Pouch cells vary in length by a few tenths of a millimetre, and a loose one rattles in a flying toy. Two equal pads at the cell's front end are to take up the play and hold it against a latch at its rear.

- With a cell of nominal length, 2 mm remain between its front face and each stop.
- The two stops are flat faces, each 7 mm wide with 8.3 mm of clear height, part of an ABS frame.
- Together the pads should press with about 2 N. More would make the latch hard to release.
- The cell weighs 14 g, and its foil must not be dented.
- The pads stay in place when the cell is out.
- 200,000 pads a year.

Soft open-cell polyurethane foam is chosen because its force changes little with squeeze and it cannot dent the foil. Bought as self-adhesive sheet, it only needs die cutting, and it stays on the stop when the cell is out.

The sheet is 3 mm thick, so the 2 mm gap squeezes it by 1 mm. A cell that is a few tenths short still leaves it pressed.

At that squeeze the foam gives about 25 kPa. A 6 mm square with 1 mm corners has 35 mm², which makes 0.9 N a pad and 1.8 N for the two. That is 13 times the cell's weight. The square also leaves 0.5 mm at each side of the 7 mm stop for hand placing. How far the foam sets over months of squeeze is to be tested.

CAD program (build123d, mm):

```python
"""Battery pad."""

from build123d import *

PAD = 6
PAD_T = 3

with BuildPart() as pad:
    with BuildSketch():
        RectangleRounded(PAD, PAD, 1)
    extrude(amount=PAD_T)

result = pad.part
```
